Behind each latch of a pet feeder the thin side wall needs help; 8,000 pieces a year.

The latch sits outside on a steel wall 0.76 thick and 245 wide, which is stiff only at its folded front and rear edges. Two 3.2 blind rivets, set from inside, hold it at mid-width, one 18 above the other. The lower rivet is the datum.

The latch pulls up and 11° outward, with about 65 N, and up to about 120 N when the feeder is lifted by its lid. The line of pull meets the wall 9 below the datum. Without help the wall bellies out.

Inside, edge trim ends 44 above the datum. A window 2 thick ends 15 below it, 64 to 95 rearward of the rivets. Front and rear, keep within 115 of the rivets.

Dry food slides down past this place and must not lodge there. Damp, food-grade.

The pull has to reach the wall's stiff front and rear edges, so I bridge between them with a folded plate on the latch's own rivets. It needs no fasteners of its own.

It is 210 long, which ends 17.5 short of the wall's edges, and 36 high. The sheet is 0.76 galvanised steel, laser-cut, folded once and powder-coated.

A flat plate this thin would bend along with the wall. So its lower edge turns inward in a lip of 12, which makes the section about 9 deep. The bend lies 10 below the lower rivet, close to where the line of pull meets the wall, so the stiff edge is where the load is.

The lip slopes down at 45°, steeper than kibble rests, so food runs off it. The slope also carries it clear over the window's top and away from the riveter. The corners have a radius of 3, as hands reach in to clean.

The part in CadQuery (millimetres):

```python
"""Backing plate. The origin is at mid-length on the outer corner of the bend, 10 below the lower rivet; Y points up, Z out to the wall."""

from math import cos, radians, sin, tan
import cadquery as cq

T, R = 0.76, 0.8
M3_HOLE = 3.4
PIN_Z = 490
BASE_RIVETS = (4, 22)
BACKING_L, BACKING_H, BACKING_Z, BACKING_R = 210, 36, 458, 3
BACKING_LIP, BACKING_ANGLE = 12, 45  # the stiffening lip starts close to where the latch's line of pull meets the wall, and slopes to shed the food

angle = radians(BACKING_ANGLE)
lip = (-BACKING_LIP * cos(angle), -BACKING_LIP * sin(angle))
inner_bend = (T * tan(angle / 2), -T)

plate = (
    cq.Workplane("YZ")
    .polyline([
        (BACKING_H, 0),
        (0, 0),
        lip,
        (lip[0] + T * sin(angle), lip[1] - T * cos(angle)),
        inner_bend,
        (BACKING_H, -T),
    ])
    .close()
    .extrude(BACKING_L / 2, both=True)
)
plate = plate.edges("|X").edges(cq.selectors.NearestToPointSelector((0, 0, 0))).fillet(R + T)
plate = plate.edges("|X").edges(cq.selectors.NearestToPointSelector((0, *inner_bend))).fillet(R)

# the short edges across the sheet, at the corners of the plate and of its lip
plate = plate.edges().filter(lambda e: e.geomType() == "LINE" and e.Length() < 2 * T).fillet(BACKING_R)

result = (
    plate.copyWorkplane(cq.Workplane("XY"))
    .pushPoints([(0, PIN_Z - BACKING_Z - y) for y in BASE_RIVETS])
    .hole(M3_HOLE)
)
```
